Three AA cells lie side by side in a toy, 14.5 mm apart and alternately reversed. This part joins the plus pole of one to the minus pole of its neighbour, at the end wall of a plastic bay.

Requirements, with heights from the cells' axes:
- roof from 7.35 to 8.85 mm, with a slot of 3.6 by 0.5 mm above each cell;
- ribs that keep a reversed cell off the plus contact stand 6.3 mm apart, from the roof down to −2.7 mm;
- door at −7.35 mm;
- a 4.6 mm coil spring is soldered on for the minus pole and presses with about 4.6 N;
- up to 0.75 A, no lead to attach;
- fitted from below by hand, held without screws;
- 200,000 a year.

Two poles have to be joined past ribs that hang from the roof, so the link between them must run underneath. The part is a flat U: two tongues 6 mm wide, 14.5 mm apart, joined by a strap 2 mm high at the bottom. The strap's upper edge is at −3 mm, 0.3 mm below the ribs, and its lower edge at −5 mm stays clear of the door.

It is stamped from 0.38 mm DC01 steel and nickel plated for the spring's solder joint. The end wall supports it against the spring.

Each tongue has a 3.4 mm tag in its roof slot, which locates both ends. Only one stands out above the roof, by 2.6 mm, and is bent flat at 90 degrees to lock the part. The other ends flush, which saves a bend. As no wire is attached, there is no hole.

The part in CadQuery (millimetres):

```python
"""Bridge contact."""

import math
import cadquery as cq

BELLY_Z = 16.5
CELL_D = 14.3
CELL_PITCH = 14.5
BAY_ROOF = 32.7
BAY_WALL = 1.5
DOOR_T = 1.5
CELL_Z = BELLY_Z + DOOR_T + 0.2 + CELL_D / 2
CONTACT_T, CONTACT_W, CONTACT_LOW, CONTACT_CORNER, STRAP_W = 0.38, 6, 5, 0.3, 2
TAG_W, TAG_R = 3.4, 0.2
BRIDGE_TAG = (2.6, 90)
BRIDGE_PLACES = [-CELL_PITCH / 2, CELL_PITCH / 2]
ROOF_TOP = BAY_ROOF + BAY_WALL - CELL_Z


def contact_outline(places):
    """A tongue for the cell at each place, joined by a strap; each has a tag in the bay's roof."""
    roof, strap, points = BAY_ROOF - CELL_Z, STRAP_W - CONTACT_LOW, []
    for x in places[::-1]:
        half = lambda way, foot: [(x + way * w / 2, y) for w, y in ((CONTACT_W, foot), (CONTACT_W, roof), (TAG_W, roof), (TAG_W, ROOF_TOP))]
        points += [*half(1, -CONTACT_LOW if x == places[-1] else strap), *half(-1, -CONTACT_LOW if x == places[0] else strap)[::-1]]
    return points


def contact_blank(places):
    # the last tag keeps its sharp corners, where the bend begins
    at_bend = lambda e: e.Center().y > ROOF_TOP - 0.01 and abs(e.Center().x - places[-1]) < TAG_W
    return (
        cq.Workplane("XY")
        .polyline(contact_outline(places))
        .close()
        .extrude(CONTACT_T)
        .edges("|Z")
        .filter(lambda e: not at_bend(e))
        .fillet(CONTACT_CORNER)
    )


def contact(places, tag, angle):
    """The long tag is bent over the bay's roof after fitting."""
    arc = math.radians(angle) * (TAG_R + CONTACT_T / 2)
    fold_z = CONTACT_T + TAG_R
    root = (places[-1], ROOF_TOP, 0)
    bend = (
        cq.Workplane("XZ", origin=root)
        .rect(TAG_W, CONTACT_T, centered=(True, False))
        .revolve(angle, (0, fold_z), (1, fold_z))
    )
    end = (
        cq.Workplane("XY", origin=root)
        .box(TAG_W, tag - arc, CONTACT_T, centered=(True, False, False))
        .edges("|Z and >Y")
        .fillet(CONTACT_CORNER)
        .rotate((0, ROOF_TOP, fold_z), (1, ROOF_TOP, fold_z), angle)
    )
    return contact_blank(places).union(bend).union(end)


result = contact(BRIDGE_PLACES, *BRIDGE_TAG)
```
